The outer wall of the right-hand chain case on a tracked robot: it carries the outer bearings of a drive shaft and of the sprocket shaft. Origin on the drive shaft's axis, x toward the sprocket, depths from the inward face.

- Drive shaft, x 0: a 6007 bearing (62 × 14) enters from the inward side and needs 0.5 mm of end float.
- Sprocket shaft: its bearing sits in an eccentric bush, 79.96 mm across, centred at x 265.9. The bush is turned to tension the chain, then must be held fast. Reach the means of holding it from below.
- Chain-wheel hubs of 54 mm reach in from outside, to depth 15.
- Two spacers with 22 mm spigots, 4 mm long, at x 103 and 159; an M12 screw through each from outside.
- Chain cover: M8 screws from outside at x 75, 131 and 187, with 18 mm to enter.
- The track runs 68 mm from the sprocket's axis, at x 262.
- The chain's peak load is 8.4 kN on each bearing, drawing the shafts together; the track adds up to 2.5 kN on the sprocket's.
- Wet grit. 100 a year.

Shaft spacing and squareness matter most, so the bearing seat and the eccentric's 80 mm eye are bored in one set-up. The blank is laser-cut from 20 mm 6061. Its ends have a 58 mm radius, which leaves 10 mm to the track.

The drive bearing slides into a 62.015 mm seat, 14.5 mm deep. That gives the end float, and a 5.5 mm shoulder remains behind it. The shoulder's bore is 56 mm, so the chain wheel's hub turns inside it. The 8.4 kN presses on the seat with about 10 MPa.

To hold the eccentric I slit the plate, 5 mm wide, from the eye out to its lower edge. An M6 screw across the slit pinches the eye shut. It can be slackened for the next chain adjustment without taking the case apart.

Spacer sockets 4.5 mm deep place the plate, with 13.5 mm holes behind them for the screws. Three M8 threads go right through for the cover.

CAD program (OpenSCAD, mm):

```openscad
// Right outer plate. Its inward face is z = 20, so depths run down toward z = 0, the outside; its lower edge is on the -y side.

$fn = 192;
eps = 0.01;

PITCH_M6 = 1;
CLEAR_M6 = 6.6;
CLEAR_M12 = 13.5;
B6007 = [35, 62, 14];
CHAIN_PITCH = 15.875;
CHAIN_TEETH = 17;
CHAIN_LINKS = 50;
CASE_L = (CHAIN_LINKS - CHAIN_TEETH) / 2 * CHAIN_PITCH;
CASE_R = 58;
CASE_T = 20;
CASE_BORE = 56;
CASE_POSTS = [103, 159];
CHAIN_COVER_SCREWS = [for (k = [-1, 0, 1]) CASE_L / 2 + k * 56];
SPACER_SPIGOT_D = 22;
SPACER_SPIGOT_L = 4;
THROW = 4;
ECCENTRIC_D = 80;
END_FLOAT = 1;
PINCH_ANGLE = 135;
PINCH_R = 57;
PINCH_SEAT = 13;
SLIT_W = 5;
CASE_SEAT = B6007[1] + 0.015;  // H7: the drive shaft slides in with both bearings on it, and lies between the plates' shoulders
ECCENTRIC_AT = [CASE_L + THROW, 0, 0];

// Drills down from z = 0.
module drilled(diameter, depth) {
    translate([0, 0, -depth])
        cylinder(d = diameter, h = depth + eps);
}

// Bores a seat with a lead-in down from z = 0.
module bored(diameter, depth) {
    r = diameter / 2;
    rotate_extrude()
        polygon([[0, eps], [0, -depth], [r, -depth], [r, -0.5], [r + 0.5 + eps, eps]]);
}

// Drills and taps a blind hole down from z = 0.
module tapped(size, pitch, depth) {
    core = size - pitch;
    floor_z = -depth - 3 * pitch;
    rotate_extrude()
        polygon([
            [0, eps], [0, floor_z - 0.3 * core], [core / 2, floor_z],
            [core / 2, -depth], [size / 2, -depth], [size / 2, eps]
        ]);
}

module case_face(radius, length = CASE_L) {
    hull()
        for (x = [0, length])
            translate([x, 0]) circle(radius);
}

// Measured from the eccentric: x along the slit, y across it toward the screw's head.
module on_slit() {
    translate(ECCENTRIC_AT) rotate(-PINCH_ANGLE) children();
}

module pinch_seat() {
    on_slit()
        translate([PINCH_R, PINCH_SEAT, CASE_T / 2])
            rotate([-90, 0, 0]) children();
}

module notch() {
    offset(r = 1) offset(delta = -1)
        polygon([
            [PINCH_R - 6.5, PINCH_SEAT],
            [2 * PINCH_R, PINCH_SEAT],
            [PINCH_R - 6.5, CASE_R]
        ]);
}

module case_blank() {
    linear_extrude(CASE_T)
        difference() {
            case_face(CASE_R);
            on_slit() notch();
            circle(d = CASE_BORE);
        }
}

// A plate of the chain case, its slit on the -y side.
module case_plate(seat_depth) {
    difference() {
        case_blank();
        translate([0, 0, CASE_T]) bored(CASE_SEAT, seat_depth);
        translate(ECCENTRIC_AT + [0, 0, CASE_T]) bored(ECCENTRIC_D, CASE_T + eps);
        for (x = CASE_POSTS)
            translate([x, 0, CASE_T]) drilled(SPACER_SPIGOT_D, SPACER_SPIGOT_L + 0.5);
        on_slit()
            translate([0, -SLIT_W / 2, -eps])
                cube([2 * CASE_R, SLIT_W, CASE_T + 2 * eps]);
        pinch_seat() drilled(CLEAR_M6, PINCH_SEAT);
        pinch_seat() tapped(6, PITCH_M6, 33);
    }
}

difference() {
    case_plate(B6007[2] + END_FLOAT / 2);
    for (x = CASE_POSTS)
        translate([x, 0, CASE_T]) drilled(CLEAR_M12, CASE_T + eps);
    for (x = CHAIN_COVER_SCREWS)
        translate([x, 0, CASE_T]) drilled(8, CASE_T + eps);
}
```
